Crankcase gas from a generator diesel leaves through the top of the head cover. This lid sits over the outlet, lets the gas out under the set's canopy and holds back as much oil mist as a simple part can.

- The cover has a flat-topped boss with a recess 64 mm across and 3 mm deep. The gas comes up through a 16 mm hole in its middle, which is the datum.
- Six M5 threads lie on a 44 mm radius, 60 degrees apart. They go right through the boss and the cover's roof, which together are 6.5 mm thick.
- There is no pressure to speak of, only warm, oily gas and vibration.
- Nothing stands close above.
- 3,000 a year.

Nothing loads this lid, so it can be thin: a die casting in A380 with walls and roof about 2.5 mm thick. Only the joint face is skimmed and the holes drilled.

A shallow cup, 68 mm outside and 63 mm inside, stands over the recess. Its roof is 8.5 mm above the joint. The 10 mm vent is 20 mm off centre, so its edge lies 20 - 5 - 8 = 7 mm sideways of the inlet hole's edge. Gas can't pass straight through; it strikes the roof and turns, and some of the oil stays behind and runs back.

The flange is a hexagon with rounded corners, one for each screw, and 2.5 mm thick. The cup's foot is 10 mm from the screw centres, which leaves room for a socket. Sides drafted 3 and 4 degrees let it leave the die.

The part in CadQuery (millimetres):

```python
"""Breather lid."""

import cadquery as cq

# vents to the air, without a diaphragm or hose
breather_lid_casting = (
    cq.Workplane("XY")
    .polygon(6, 2 * 44)
    .offset2D(7)
    .extrude(2.5, taper=3)
    .union(cq.Workplane("XY", origin=(0, 0, 2)).circle(68 / 2).extrude(9, taper=4))
    .cut(cq.Workplane("XY").circle(63 / 2).extrude(8.5, taper=4))
)

lid = (
    breather_lid_casting
    .copyWorkplane(cq.Workplane("XY"))
    .polarArray(44, 0, 360, 6)
    .circle(5.5 / 2)
    .cutBlind(4)
    .copyWorkplane(cq.Workplane("XY"))
    .moveTo(0, 20)
    .circle(10 / 2)
    .cutBlind(13)
)

result = lid
```
